A depth camera looks out through a window in a robot's black visor, and this frame fills the space between them. The window is 92.4 × 35.4 mm with 16.2 mm corners in a wall 2.5 mm thick; the camera's case, 80 × 18 mm with round ends, faces it 7.5 mm behind the visor's outer surface and 5 mm above the window's centre, with lenses up to 22 mm to each side and 1.6 mm deep in its front, and needs a clear view of 45° in every direction. The frame carries no load but must stay put without visible fixings when the visor is wiped; 1,500 a year.

Nothing may show from outside, so the frame goes in from behind. A flange of 102 × 45 mm, 2 mm thick, is taped to the visor's inner face, and a 92 × 35 mm land fills the window with 0.2 mm all round.

The view sets the rest. The front is a dish 4.5 mm deep whose sides open at 25°. Its floor has a round-ended slot of 74 × 15 mm, placed 4 mm above centre for the camera. The tightest direction is upward, where the dish's rim is 11 mm above the lens and 9.1 mm ahead of it, so about 50° is free. The back ends 1 mm short of the camera.

Black PC-ABS keeps stray reflections low. Every wall but the slot's 2 mm edge is drafted and nothing is undercut, so it is moulded without slides.

The model, in FreeCAD:

```python
"""Camera bezel. The visor's outer face is at z = 0."""

import math
import FreeCAD as App
import Part
from FreeCAD import Vector

THIN = 2.5
EYE_W, EYE_H, EYE_Z, CAMERA_Z = 92, 35, 551, 556


def tan(degrees):
    return math.tan(math.radians(degrees))


def oblong(w, h, r, z):
    """A wire of straight lines with rounded corners."""
    turns, edges = [], []
    for k, (sx, sy) in enumerate(((-1, -1), (1, -1), (1, 1), (-1, 1))):
        centre = Vector(sx * (w / 2 - r), sy * (h / 2 - r), z)
        angles = [math.radians(180 + 90 * k + a) for a in (0, 45, 90)]
        turns.append([centre + Vector(r * math.cos(a), r * math.sin(a), 0) for a in angles])
    for (start, middle, end), following in zip(turns, turns[1:] + turns[:1]):
        edges.append(Part.Arc(start, middle, end).toShape())
        edges.append(Part.LineSegment(end, following[0]).toShape())
    return Part.Wire(edges)


def slot(w, h, at=(0, 0)):
    r = h / 2
    x = w / 2 - r
    edges = [
        Part.LineSegment(Vector(-x, -r, 0), Vector(x, -r, 0)).toShape(),
        Part.Arc(Vector(x, -r, 0), Vector(x + r, 0, 0), Vector(x, r, 0)).toShape(),
        Part.LineSegment(Vector(x, r, 0), Vector(-x, r, 0)).toShape(),
        Part.Arc(Vector(-x, r, 0), Vector(-x - r, 0, 0), Vector(-x, -r, 0)).toShape(),
    ]
    return Part.Face(Part.Wire(edges)).translated(Vector(at[0], at[1], 0))


def drafted(w, h, r, z, height, draft):
    """A prism that narrows away from its plane."""
    by = abs(height) * tan(draft)
    ends = [oblong(w, h, r, z), oblong(w - 2 * by, h - 2 * by, r - by, z + height)]
    return Part.makeLoft(ends, True, True)


part = drafted(EYE_W, EYE_H, 16, -THIN, THIN, 1)
part = part.fuse(drafted(EYE_W + 10, EYE_H + 10, 18, -THIN - 2, 2, 1))
part = part.fuse(drafted(EYE_W - 3, EYE_H - 3, 14.5, -THIN - 2, -2, 20)).removeSplitter()
part = part.cut(drafted(EYE_W - 3, EYE_H - 3, 14.5, 0, -4.5, 25))
part = part.cut(slot(74, 15, (0, CAMERA_Z - EYE_Z - 1)).extrude(Vector(0, 0, -8)))

result = part.removeSplitter()
Part.show(result)
```
